This wall parts outdoor air from cabinet air in a cooling unit, -40 to +55 °C, and carries about 1.5 kg of equipment at 5 g (74 N). In mm: x centreline, y from front, z from bottom.

Outdoor faces: y = 80 below, y = 50 above; tray ledge z = 146. Side walls x = ±101, base z = 15, roof lip y = 51, top 376.

M4, x/z, nuts in neighbours: -56/363, 24/363, 86/363; -49.3 and 64.3 at 212, 244.
M4, threads here: -56/185, 24/185, 52/276, 52/348, -76/290, 4/290, -70/112, 44/112, -75/48, 39/48; ledge x/y -50/61, 66/61.
Board posts, 4.2: -75 and 39 at 82, 136. Earth stud, 4: 68/32.
Rivets: walls y/z 88.5/35, 88.5/130, 58.5/175, 58.5/260, 58.5/345; base x/y -85/88.5, 42/88.5, 85/88.5.
Grommets: ledge x/y -77/63, -90/63 (9), 13/65 (12), 31/66 (16); x/z 88/127, 88/310 (9).

3,000 yearly.

Every joint in this wall is a possible leak, so I make it from one piece: 1 mm galvanised steel, laser cut and bent. A foot on the base, the lower face, the ledge and the upper face follow one folded line.

Side flanges reach back to y = 95 below and y = 65 above and lie flat on the walls for riveting. They stop short of the ledge and the base so that the bends do not collide. The small reliefs left there are closed with sealant. The ledge itself runs the full 202 between the walls.

The sheet is too thin to tap. Where the thread must be here, 5.4 holes take M4 clinch nuts; where the neighbour has the nut, the hole is 4.5 clearance. Rivet holes are 3.3. The folds and flanges stiffen the sheet, and the 74 N is spread over many screws.

The model, in CadQuery:

```python
"""Partition."""

import cadquery as cq

T, THICK, BEND_R = 1.0, 1.2, 1.2
SETBACK, LIP = BEND_R + T, 15
CLEAR, CLINCH = 4.5, 5.4  # holes for M4 screws and M4 clinch nuts
RIVET_HOLE = 3.3
FLOOR, STEP, ROOF = 15, 146, 376
UPPER_Y = 50
LOWER_Y = 80
WALL_X = 101
OPEN_TOP = 361
SIDES = (-1, 1)
COND_X = -16
COND_Z = 274
RAIL_T = 2
EAR_X, EAR_Z = 40, 89
EVAP_Z = 212
PLATES, PLATE_T, PLATE_PITCH = 76, 0.15, 1.5
PACK_L = (PLATES - 1) * PLATE_PITCH + PLATE_T
END_SCREWS = [(8, 0), (8, 32)]
SMALL = (5, 0.4, 10)
SUCTION_DROP = (-77, 63)
FEED_DROP = (-90, 63)
TRAY_EAR = 2.5
DRAIN = (13, 65)
SPIGOT = (8, 5.5, 18)
OVERFLOW = (31, 66)
STANDPIPE = (12, 9.5)
SUPPLY, SUPPLY_SIZE = (-18, 48), (104, 58, 25)
SPREADER, SPREADER_SIZE = (-13, 72), (136, 106, 2)
DRIVE, DRIVE_SIZE = (52, 312), (62, 52, 22)
HEATER = (-36, 275)
HEATER_LUGS = 80
LUG_T = 2
BOARD = (-18, 109)
STANDOFF = 28
BOARD_HOLES = [(57 * i, 27 * j) for i in SIDES for j in SIDES]
FRAME_EARTH = (68, 32)
FAN_LEAD_HOLE, MOTOR_LEAD_HOLE = (88, 127), (88, 310)
LEFT = (-1, 0, 0)
FRONT = (0, -1, 0)
BACK = (0, 1, 0)
DOWN = (0, 0, -1)
UP = (0, 0, 1)


def seat(x, y, z, facing):
    """The place of a fastener or unit that stands on a face."""
    return cq.Location(cq.Plane(origin=(x, y, z), xDir=BACK if facing[0] else LEFT, normal=facing))


SPREADER_AT = seat(SPREADER[0], LOWER_Y + T, SPREADER[1], BACK)
SUPPLY_AT = seat(SUPPLY[0], LOWER_Y + T + SPREADER_SIZE[2], SUPPLY[1], BACK)
DRIVE_AT = seat(DRIVE[0], UPPER_Y + T, DRIVE[1], BACK) * cq.Location((0, 0, 0), (0, 0, 1), 90)
HEATER_AT = seat(HEATER[0], UPPER_Y + T, HEATER[1], BACK)
BOARD_AT = seat(BOARD[0], LOWER_Y + STANDOFF, BOARD[1], BACK)
STUD_AT = seat(FRAME_EARTH[0], LOWER_Y, FRAME_EARTH[1], BACK)
END_PLATES = (-PACK_L / 2 - T, PACK_L / 2)
TOP_EARS, LOW_EARS = ([seat(COND_X + s * EAR_X, UPPER_Y - RAIL_T, COND_Z + z, FRONT) for s in SIDES] for z in (EAR_Z, -EAR_Z))
PLATE_EAR = [seat(86, UPPER_Y - THICK, COND_Z + EAR_Z, FRONT)]
EVAP_SEATS = [seat(p + x, UPPER_Y, EVAP_Z + z, FRONT) for p in END_PLATES for x, z in END_SCREWS]
TRAY_SEATS = [seat(x, 61, STEP + TRAY_EAR, UP) for x in (-50, 66)]
SUPPLY_SEATS, UNIT_SEATS = (
    [at * cq.Location((s * (size[0] / 2 + 5), 0, LUG_T)) for s in SIDES]
    for at, size in ((SUPPLY_AT, SUPPLY_SIZE), (DRIVE_AT, DRIVE_SIZE))
)
UNIT_SEATS += [HEATER_AT * cq.Location((s * HEATER_LUGS / 2, 15, LUG_T)) for s in SIDES]
SPREADER_SEATS = [SPREADER_AT * cq.Location((s * 57, 40, SPREADER_SIZE[2])) for s in SIDES]
POSTS = [BOARD_AT * cq.Location((x, y, -STANDOFF)) for x, y in BOARD_HOLES]
WALL_RIVETS = [seat(s * (WALL_X + T), y + 8.5, z, (s, 0, 0)) for s in SIDES
               for y, z in [(LOWER_Y, 35), (LOWER_Y, 130), (UPPER_Y, 175), (UPPER_Y, 260), (UPPER_Y, 345)]]
FOOT_RIVETS = [seat(x, LOWER_Y + 8.5, FLOOR - THICK, DOWN) for x in (-85, 42, 85)]  # their tails stand beside the power supply
PIPE_GROMMETS = [seat(*p, STEP, UP) for p in (SUCTION_DROP, FEED_DROP)]
WIRE_GROMMETS = [seat(x, y + T, z, BACK) for (x, z), y in ((FAN_LEAD_HOLE, LOWER_Y), (MOTOR_LEAD_HOLE, UPPER_Y))]
DRAIN_GROMMETS, OVERFLOW_GROMMET = [seat(*DRAIN, STEP, UP)], seat(*OVERFLOW, STEP, UP)


def folded(plane, points, t, start, end, r=BEND_R):
    """Sheet bent along a middle line, from start to end along the plane's normal."""
    points = [cq.Vector(*p) for p in points]
    legs = [(b - a).normalized() for a, b in zip(points, points[1:])]
    miters = [(a + b) * (1 / (1 + a.dot(b))) for a, b in zip(legs, legs[1:])]
    shifts = [cq.Vector(-v.y, v.x) * (t / 2) for v in (legs[0], *miters, legs[-1])]
    outline = [p + s for p, s in zip(points, shifts)] + [p - s for p, s in zip(points, shifts)][::-1]
    strip = cq.Sketch().polygon([*outline, outline[0]])
    for corner, a, b in zip(points[1:], legs, legs[1:]):
        for near, radius in ((corner + b - a, r), (corner - b + a, r + t)):
            strip = strip.vertices(cq.selectors.NearestToPointSelector(near.toTuple())).fillet(radius).reset()
    return cq.Workplane(plane).workplane(offset=start).placeSketch(strip).extrude(end - start)


def channel(a, b, web, tip):
    """The middle line of a U, whose web runs from a to b."""
    return [(a, tip), (a, web), (b, web), (b, tip)]


def drills(seats, d, depth=8):
    return cq.Workplane("XY").pushPoints(seats).cylinder(depth, d / 2, combine=False)


lower, upper, side, web = LOWER_Y + T / 2, UPPER_Y + T / 2, WALL_X - T / 2, WALL_X - SETBACK
profile = [(LOWER_Y + LIP, FLOOR + T / 2), (lower, FLOOR + T / 2), (lower, STEP - T / 2), (upper, STEP - T / 2), (upper, ROOF)]
partition = (
    folded("YZ", profile, T, -web, web)
    .union(folded("XY", channel(-side, side, lower, LOWER_Y + LIP), T, FLOOR + 4, STEP - 4))
    .union(folded("XY", channel(-side, side, upper, UPPER_Y + LIP), T, STEP + 3, OPEN_TOP))
    .union(
        cq.Workplane("XY")
        .box(2 * WALL_X, LOWER_Y - UPPER_Y - 5, T)
        .translate((0, (UPPER_Y + LOWER_Y + T) / 2, STEP - T / 2))
    )
    .cut(drills(TOP_EARS + PLATE_EAR + EVAP_SEATS, CLEAR))
    .cut(drills(LOW_EARS + TRAY_SEATS + UNIT_SEATS + SPREADER_SEATS, CLINCH))
    .cut(drills(SUPPLY_SEATS, CLINCH, 12))
    .cut(drills(WALL_RIVETS + FOOT_RIVETS, RIVET_HOLE))
    .cut(drills(PIPE_GROMMETS + WIRE_GROMMETS, SMALL[0] + 4))
    .cut(drills(DRAIN_GROMMETS, SPIGOT[0] + 4))
    .cut(drills([OVERFLOW_GROMMET], STANDPIPE[0] + 4))
    .cut(drills(POSTS, 4.2))
    .cut(drills([STUD_AT], 4))
)

result = partition
```
